- Service cover over the sensor well of a router spindle; it comes off to set or change sensors.
- Datum: the recess's centre line and the rear pair of threads.
- It lies in a recess 93.5 mm wide and 3.5 mm deep, with corner radii of 3.25 mm. The recess runs from 7.75 mm behind the datum to 102.75 mm ahead of it, across the joint of two blocks.
- M3 threads for countersunk screws: 42 mm either side of the centre line, at 0, 29 and 95 mm.
- A foam gasket below it, 1.5 mm thick, seals when squeezed to 1 mm.
- The outside must end flush with the blocks.
- Wood dust and splashes (IP55); no other load.
- Yearly need: 300.

A flat lid in a recess needs no bends, so it is laser-cut from aluminium 5052-H32 sheet, countersunk and anodised.

The recess is 3.5 mm deep and the squeezed foam takes 1 mm of it, so 2.5 mm sheet ends flush. That thickness also suits the screws. A Ø6.72 countersink over a 3.4 mm hole is 1.66 mm deep, which would cut right through 1.5 mm sheet; here 0.84 mm of full hole remains.

The outline is 93 × 110 mm with 3 mm corners, which leaves 0.25 mm all round in the recess. The six holes are 0.4 mm larger than the screws. They sit 4.5 mm from the long edges, so a little over 1 mm of metal stays outside each countersink.

The model, in CadQuery:

```python
"""Side cover.

x = 0 is the recess's centre line. y counts forward from the cover's rear edge, so the rear pair of threads, the brief's datum, is at y = 7.5.
The underside is at z = 0.
"""

import cadquery as cq

COVER_W, COVER_T = 93, 2.5
COVER_L = 110
COVER_SCREWS = [(side * 42, y) for y in (7.5, 36.5, COVER_L - 7.5) for side in (-1, 1)]

result = (
    cq.Workplane("XY")
    .box(COVER_W, COVER_L, COVER_T, centered=(True, False, False))
    .edges("|Z")
    .fillet(3)
    .faces(">Z")
    .workplane(origin=(0, 0, COVER_T))
    .pushPoints(COVER_SCREWS)
    .cskHole(3.4, 6.72, 90)
)
```
